A cart's wheel gearbox is bolted to a steel frame plate by five M8 bolts, but its bolting ears stand 20 mm off the plate. We need a piece for each bolt that fills this gap, so that the ears don't bend when the bolts are tightened. Each bolt is tightened to about 15 kN, and a hard sideways skid of the wheel adds up to 1.7 kN. At the tightest place a round gearbox wall stands 9.4 mm from the bolt's axis. The gap is open to mud and water. Output is 6,000 pieces a year.

A plain tube round the bolt does the job. At 6,000 a year it should drop off a bar lathe in one cycle, so I choose free-cutting steel. This steel rusts quickly in mud and water, and a blackened finish would do little to stop that. So the sleeves are zinc-plated after turning, about 12 µm thick as is usual outdoors, and passivated. The plating changes the bore, outside and length by only about 0.02 mm, which the fit allows.

The length is 20 mm, to match the gap. The 8.5 mm bore slips over the M8 bolt and keeps the sleeve centred. An outside of 13 mm leaves 2.9 mm to the gearbox wall.

The ends are the weakest place, because 0.3 mm chamfers narrow them to 55.7 mm². The full 16.7 kN gives 300 MPa there and 220 MPa in the body, which cold-drawn bar carries. A thinner wall would save little and press harder into the plate.

CAD program (build123d, mm):

```python
"""Plate sleeve, zinc-plated 0.012 thick after turning; the sizes are those before plating."""

import math
from build123d import *

def polar(r, angle, about=(0, 0)):
    return about[0] + r * math.cos(math.radians(angle)), about[1] + r * math.sin(math.radians(angle))


def heading(a, b):
    return math.degrees(math.atan2(b[1] - a[1], b[0] - a[0]))


def corners(points, closed=True):
    """Lines (start, end) and arcs (start, middle, end) along points, with their corners broken."""
    ends = []
    for k, p in enumerate(points):
        size, at = p[2] if len(p) > 2 else 0, p[:2]
        if not size:
            ends.append([at])
            continue
        back, on = heading(at, points[k - 1]), heading(at, points[(k + 1) % len(points)])
        opening = (on - back + 180) % 360 - 180
        half = math.radians(abs(opening) / 2)
        leg = size if size > 0 else -size / math.tan(half)
        middle = [polar(size - size / math.sin(half), back + opening / 2, at)] if size < 0 else []
        ends.append([polar(leg, back, at), *middle, polar(leg, on, at)])
    path = []
    for k, end in enumerate(ends):
        path += [tuple(end)] if len(end) > 1 else []
        if (closed or k + 1 < len(ends)) and math.dist(end[-1], ends[(k + 1) % len(ends)][0]) > 1e-6:
            path.append((end[-1], ends[(k + 1) % len(ends)][0]))
    return path


HUB_FACE = 110
TAPER_ROLLER = (25, 52, 16.25)
CONE_W = 15
PLATE_Z = -54
SPLIT = -34
OUTER_BEARING_Z = 58
HUB_SEAL = (42, 56, 7)
CUP_GAP = 19
SLEEVE_RING = (30, 2)
RING_GROOVE = (1.6, 2.7)
MESH_SHIM = (30, 42, 1)
DRUM_FLOOR = HUB_FACE - 10
RING_BACK = 30
RING_HUB = 33
AXLE_HEAD_R = 22
RING_SEAT = 18
SLEEVES = {"ring spacer": (2 * RING_SEAT + 0.2, 2 * AXLE_HEAD_R, 2 * RING_BACK - RING_HUB), "bearing spacer": (30.2, 41, OUTER_BEARING_Z - RING_BACK - MESH_SHIM[2]),
           "seal sleeve": (30.06, HUB_SEAL[0], DRUM_FLOOR - OUTER_BEARING_Z - 16), "cone spacer": (25.1, 32, CUP_GAP + 2 * (TAPER_ROLLER[2] - CONE_W)),
           "cup spacer": (45, 51.9, CUP_GAP), "plate sleeve": (8.5, 13, SPLIT - PLATE_Z)}  # bore, outside, length


def face_of(path, plane=Plane.XY):
    return plane * Face(Wire([Edge.make_line(*s) if len(s) == 2 else Edge.make_three_point_arc(*s) for s in path]))


def outline(points, plane=Plane.XY):
    return face_of(corners(points), plane)


def section(points):
    """A half section (radius, height) to revolve about z."""
    return outline(points, Plane.XZ)


def sleeve_section(name):
    bore, outside, length = SLEEVES[name]
    if name != "seal sleeve":
        return [(bore / 2, 0, 0.3), (outside / 2, 0, 0.3), (outside / 2, length, 0.3), (bore / 2, length, 0.3)]
    recess = SLEEVE_RING[0] / 2 + RING_GROOVE[0]
    return [(recess, 0, 0.4), (outside / 2, 0, 1), (outside / 2, length, 1), (bore / 2, length, 0.3), (bore / 2, RING_GROOVE[1]), (recess, RING_GROOVE[1])]


name = "plate sleeve"

with BuildPart() as sleeve:
    revolve(section(sleeve_section(name)), Axis.Z)

result = sleeve.part
```
